- Holds one bearing of a belt idler at the top of a mast. Two per machine, 600 a year.
- It bolts to the outer face of an 8 mm cheek. Datum: the idler's axis on that face.
- The cheek is 46 mm wide and reaches 36 mm above and 45 mm below the axis. It has an 18 mm hole on the axis and four M4 threads, 28 mm apart across and 34 mm apart in height.
- Bearing: 10 × 22 × 6 mm. Its inner ring turns with the shaft; its outer ring stands still.
- The outer ring needs about 0.2 mm of freedom endwise on each side, so that two such plates never pinch the shaft.
- Load: 480 N downwards at worst.
- Plaster dust in the air.

Since the outer ring stands still, it can sit with a slight clearance: the seat is 22.01 mm, with a lead-in. It is bored from the cheek side, 6.4 mm deep for a 6 mm bearing, which gives 0.2 mm of float at each end. The plate's remaining 1.6 mm forms a lip with an 18 mm hole, and the cheek's own hole makes the matching lip. The bearing is held without circlips.

At 480 / (22 × 6) = 3.6 MPa the seat is lightly loaded, so 6061 does. The plate is 8 mm thick because seat and lip need it. At 42 × 52 mm it stays inside the cheek and leaves 3 mm outside the screws' counterbores. Those are milled from the outer face and sink the heads.

The model, in build123d:

```python
"""Bearing plate."""

from build123d import *

CUT = Mode.SUBTRACT
CLEAR = {3: 3.4, 4: 4.5, 5: 5.5, 6: 6.6, 8: 9, 12: 12.3, 16: 16.3, 20: 20.3}
COUNTERBORE = {3: (6, 3), 4: (8, 4.4), 5: (10, 5.4)}
LEAD_IN = 0.5
SEAT_PLAY = 0.01
IDLER_BEARING, IDLER_WAY, IDLER_FLOAT = (10, 22, 6), 18, 0.2  # 6900
BEARING_PLATE = (42, 52, 8)
BEARING_PLATE_PITCH = (28, 34)
FACING = {"+Z": Rot(0, 0, 0), "-Z": Rot(180, 0, 0), "+Y": Rot(-90, 0, 0), "-Y": Rot(90, 0, 0), "+X": Rot(0, 90, 90), "-X": Rot(0, -90, -90)}


def grid(u, v, at=(0, 0)):
    """The corners of a rectangular pattern."""
    return sorted({(at[0] + a * u / 2, at[1] + b * v / 2) for a in (-1, 1) for b in (-1, 1)})


def point(axis, level, spot):
    return {"X": (level, *spot), "Y": (spot[0], level, spot[1]), "Z": (*spot, level)}[axis]


def seats(way, level, spots):
    return [Pos(*point(way[1], level, spot)) * FACING[way] for spot in spots]


def push(sketch, axis, span, mode=Mode.ADD):
    """Extrudes a sketch along an axis, from one level to the other."""
    low, high = sorted(span)
    plane = {"X": Plane.YZ.offset(low), "Y": Plane.XZ.offset(-high), "Z": Plane.XY.offset(low)}[axis]
    extrude(plane * sketch, amount=high - low, dir=plane.z_dir, mode=mode)


def pads(axis, spots, size, radius, span, mode=Mode.ADD):
    with BuildSketch() as s:
        with Locations(*spots):
            RectangleRounded(*size[:2], radius)
    push(s.sketch, axis, span, mode)


def rods(axis, spots, d, span, mode=Mode.ADD):
    with Locations(*seats("+" + axis, sum(span) / 2, spots)):
        Cylinder(d / 2, abs(span[1] - span[0]), mode=mode)


def holes(axis, spots, d, span):
    rods(axis, spots, d, span, CUT)


def bores(way, level, spots, d, depth):
    with Locations(*seats(way, level, spots)):
        Cylinder(d / 2, depth, align=(Align.CENTER, Align.CENTER, Align.MAX), mode=CUT)


def sinks(way, level, spots, d, depth):
    with Locations(*seats(way, level, spots)):
        Cone(d / 2 - depth, d / 2, depth, align=(Align.CENTER, Align.CENTER, Align.MAX), mode=CUT)


def counterbored(way, level, spots, size, through):
    bores(way, level, spots, CLEAR[size], through)
    bores(way, level, spots, *COUNTERBORE[size])


def seat(way, level, spots, d, depth):
    """A bearing, pin or pilot seat with its lead-in."""
    bores(way, level, spots, d, depth)
    sinks(way, level, spots, d + 2 * LEAD_IN, 2 * LEAD_IN)


t = BEARING_PLATE[2]
with BuildPart() as p:
    pads("Y", [(0, 0)], BEARING_PLATE, 4, (0, t))
    holes("Y", [(0, 0)], IDLER_WAY, (0, t))
    seat("-Y", 0, [(0, 0)], IDLER_BEARING[1] + SEAT_PLAY, IDLER_BEARING[2] + 2 * IDLER_FLOAT)
    counterbored("+Y", t, grid(*BEARING_PLATE_PITCH), 4, t)

result = p.part
```
